Spray must not reach the front bearing of our wind generator, yet a rubbing seal would cost too much drag in light wind. The part wanted sits on the shaft between bearing and hub, and turns with them at up to 1,800 rpm.

From the bearing's front face: the hub's back face, 27 mm across, is at 7 mm. The shaft is 17 mm thick. The bearing's inner ring is 24.4 mm across, with a seal outside it that must stay free. All round stands a fixed aluminium snout with a bore of 34 mm, from 0 to 8.5 mm; underneath, it has a slot from 1.5 mm forward. The hub nut clamps hub and bearing together through this part with 9.4 kN. Seawater gets here. We make 2,000 a year.

Without a rubbing seal, a narrow gap and spin have to do the work. The collar has two lands of 33 mm, which run 0.5 mm clear of the snout. Between them is a groove 2 mm wide and 28 mm across: water that creeps past the first land is thrown off at the groove's edges and leaves through the slot below.

Toward the bearing the collar steps down to a nose of 23 mm, 1.5 mm long. This touches only the inner ring, and keeps the rear land off the seal and level with the start of the slot.

The nose also carries the clamping force. Between its chamfers 148 mm² remain, so 9.4 kN gives 63 MPa. Stainless 316 takes this and the seawater. The collar is turned, grooved, bored to 17.1 mm and parted from tube in one chucking, then faced to its 7 mm.

CAD program (CadQuery, mm):

```python
"""Hub collar. It bears on the bearing's inner ring; its two lands run close in the cover's snout and fling spray off without friction."""

import cadquery as cq

EDGE = 0.3
SHAFT_D = 17
BEARING_W = 12
FRONT_BEARING_X = 69
LIP_D = 34
LIP_X = FRONT_BEARING_X + BEARING_W
SPACER_PLAY = 0.1
SHOULDER_D = 23
HUB_X = 88
FLINGER_D, FLINGER_X, DRIP_X, DRIP_W, DRIP_D = LIP_D - 1, LIP_X + 1.5, LIP_X + 3.25, 2, 28

bore, nose, land, drip = (SHAFT_D + SPACER_PLAY) / 2, SHOULDER_D / 2, FLINGER_D / 2, DRIP_D / 2
result = (
    cq.Workplane("XZ", origin=(0, 0, -LIP_X))
    .polyline([
        (bore, LIP_X), (nose, LIP_X), (nose, FLINGER_X), (land, FLINGER_X), (land, DRIP_X), (drip, DRIP_X),
        (drip, DRIP_X + DRIP_W), (land, DRIP_X + DRIP_W), (land, HUB_X), (bore, HUB_X)])
    .close()
    .revolve(360, (0, 0, 0), (0, 1, 0))
    .faces("<Z or >Z")
    .edges()
    .chamfer(EDGE)
)
```
